We need 400 hoods a year to close the top of a robot's base round the waist reducer, indoors, and to guide a stop slider on its outer side. Heights are from the base's top face, which is 184 mm across and has eight M3 threads on a 172 mm circle, every 45° from 22.5°. On the right this face ends in a flat, 80 mm wide and 88 mm from the axis. The slider runs on that face, 16.5 mm high and out to 64.7 mm radius; the reducer's 110 mm ring turns from 17 mm upward, and the shoulder's 120 mm foot turns above 37 mm. On the right, a 5 mm setting pin passes down into the base 76 mm from the axis, through a guide block 80 mm long that lies on the hood between 71.5 and 86 mm from the axis. The slider's blow itself, 2.9 kN along its track, goes into the base; but the slider is bent round the axis, with its ends 70° apart when squeezed, so the blow also presses it outward against the hood.

A solid disc of 184 × 35 mm weighs 2.5 kg, and the finished hood about 0.45 kg. So I cast it in A356 in sand and mill only the faces and bores that matter.

- **Rim:** 7 mm thick and 184 mm across, with eight 3.4 mm holes. It is flush with the base except on the right, where it stands up to 4 mm past the middle of the base's flat, and the flat's two corners stand about 4 mm past the rim. It is flat from 71.5 mm radius outward, so the guide block doesn't tilt on it.
- **Slider guide:** a 130 mm bore, 17 mm deep, leaves the slider 0.3 mm. The wall round it is 5 mm, which gives the hump its 140 mm diameter. At a full blow the slider presses outward with 2 × 2.9 × sin 35° = 3.3 kN. The wall takes this as a hoop, with 2.9 kN on 5 × 17 mm: 34 MPa, where sand-cast A356 yields above 80. Eight M3 screws at 1.2 N m clamp with 16 kN and hold 3.2 kN by friction at 0.2, so such a blow may shift the hood until its holes meet the screws, 0.2 mm off centre. The slider then still has 0.1 mm.
- **Top:** the inside narrows to 114 mm, 2 mm clear of the turning ring all round. The hood ends at 35 mm, 2 mm under the shoulder's foot. Outside it slopes in to 122 mm.
- **Pin hole:** 6.1 mm, so that the base's own hole locates the pin and not the hood.

The part in build123d (millimetres):

```python
"""Reducer hood.

z counts from the underside of the base's feet, so the base's top face lies at z = 141; the right is -y.
"""

from functools import cache
from math import cos, radians, sin
from types import SimpleNamespace as Sizes
from build123d import *

SHOULDER_HEIGHT = 295
UPPER_ARM = 310
FOREARM = 335
STOCK = 2
CLEAR = {2.5: 2.9, 3: 3.4, 4: 4.5, 5: 5.5, 8: 9}
ORIGIN_PIN = Sizes(diameter=5, depth=7, clear=6.1, waist=76, lug=-60, shoulder=(9, -53), elbow=(-33, 35), roll=26, wrist=30)
SIZE_25 = Sizes(size=25, outer=110, inner=85, length=34, ring=22, cup=64, cam=10, outer_circle=102, inner_circle=77, screw=4, output_screw=5)
BASE = Sizes(foot=160, foot_top=12, bolts=135, underside=4, drum=78, ring=92, ring_from=112, top=141, ceiling=134, room=70, seat=146,
             neck=56, channel=50, box=61, box_front=-80, box_step=-92, box_lip=-103, box_rear=-149, box_top=132, sill=67, cheek=58.3,
             bulge=40, bulge_face=-88, cell_floor=-66, cell_wall=5, bolt_seat=59, datum=82, datum_pad=(-25, 13))
J1_STOP = Sizes(inner=47.5, outer=65, half=7, height=16.5, play=0.3, buffer=15, buffer_half=30, lug=90, lug_half=16, lug_outer=64, fillet=2.2)
HOOD = Sizes(rim=148, hump=70, shoulder=166, top=176, crown=61, bore=57, wall=5, circle=172, angles=[22.5 + 45 * k for k in range(8)])
ELBOW = Sizes(right=-44, left=35, front=74, rear=-42, rear_from=12, top=96, back=4, left_wall=31, boss=44, wall=6, motor_rise=11, legs=-21)
PLANES = {"x": (Plane.YZ, 1), "y": (Plane.XZ, -1), "z": (Plane.XY, 1)}


def plane(axis, at):
    """The sketch plane across an axis: (y, z) across x, (x, z) across y, (x, y) across z."""
    flat, sign = PLANES[axis]
    return flat.offset(sign * at)


def polar(circle, angles, centre=(0, 0)):
    return [(centre[0] + circle / 2 * cos(radians(a)), centre[1] + circle / 2 * sin(radians(a))) for a in angles]


def shifted(spots, by):
    return [(u + by[0], v + by[1], *rest) for u, v, *rest in spots]


def rods(spots, diameter, axis, start, end, mode=Mode.ADD):
    flat, sign = PLANES[axis]
    low = plane(axis, start if (end - start) * sign > 0 else end)
    add([Solid.make_cylinder(diameter / 2, abs(end - start), Plane(low.from_local_coords(tuple(spot)), flat.x_dir, flat.z_dir)) for spot in spots], mode=mode)


def holes(spots, diameter, axis, start, end):
    rods(spots, diameter, axis, start, end, Mode.SUBTRACT)


def turned(profile, mode=Mode.ADD):
    """Revolves a profile of (diameter, z) or (diameter, z, chamfer) about z."""
    points = []
    for before, here, after in zip(profile[-1:] + profile[:-1], profile, profile[1:] + profile[:1]):
        a, p, b = (Vector(q[0] / 2, q[1]) for q in (before, here, after))
        points += [p + (q - p).normalized() * here[2] for q in (a, b)] if len(here) > 2 else [p]
    with BuildSketch(Plane.XZ, mode=Mode.PRIVATE) as section:
        with BuildLine():
            Polyline(*points, close=True)
        make_face()
    revolve(section.sketch, Axis.Z, mode=mode)


ORIGIN = (0, 0)
J2_CENTRE = (0, SHOULDER_HEIGHT)
J1_OUTPUT = BASE.seat + SIZE_25.length
HOOD_SCREWS = polar(HOOD.circle, HOOD.angles)
ORIGIN_HOLES = {
    "base": [(0, -ORIGIN_PIN.waist)], "lug": polar(2 * ORIGIN_PIN.waist, [ORIGIN_PIN.lug]), "shoulder": shifted([ORIGIN_PIN.shoulder], J2_CENTRE),
    "upper arm": [ORIGIN_PIN.shoulder, (-ORIGIN_PIN.elbow[1], UPPER_ARM + ORIGIN_PIN.elbow[0])], "elbow": [ORIGIN_PIN.elbow],
    "extension": [(ELBOW.left + ORIGIN_PIN.diameter / 2, ORIGIN_PIN.roll)], "forearm": [(FOREARM + ORIGIN_PIN.wrist, 0)], "wrist": [(0, -ORIGIN_PIN.wrist)],
}


@cache
def hood_outside():
    h, low, rim = HOOD, BASE.top - STOCK, 2 * (BASE.ring + STOCK)
    with BuildPart() as body:
        turned([(0, low), (rim, low), (rim - 0.4, h.rim), (2 * h.hump + 1, h.rim, 1), (2 * h.hump, h.shoulder, 1.5), (2 * h.crown, h.top), (0, h.top)])
    return body.part


@cache
def hood_room():
    h, inside = HOOD, 2 * (HOOD.hump - HOOD.wall)
    with BuildPart() as room:
        turned([(0, BASE.top - 4), (inside - 3, BASE.top - 4), (inside - 2 * STOCK, h.shoulder - 3), (2 * h.bore, h.top - 4), (2 * h.bore, h.top + 1), (0, h.top + 1)])
    return room.part


with BuildPart() as hood:
    add(hood_outside())
    add(hood_room(), mode=Mode.SUBTRACT)
    rods([ORIGIN], 2 * BASE.ring, "z", BASE.top, HOOD.top, Mode.INTERSECT)
    holes([ORIGIN], 2 * J1_STOP.outer, "z", BASE.top, J1_OUTPUT - SIZE_25.ring)
    holes(HOOD_SCREWS, CLEAR[3], "z", BASE.top, HOOD.rim)
    holes(ORIGIN_HOLES["base"], ORIGIN_PIN.clear, "z", BASE.top, HOOD.rim)

result = hood.part
```
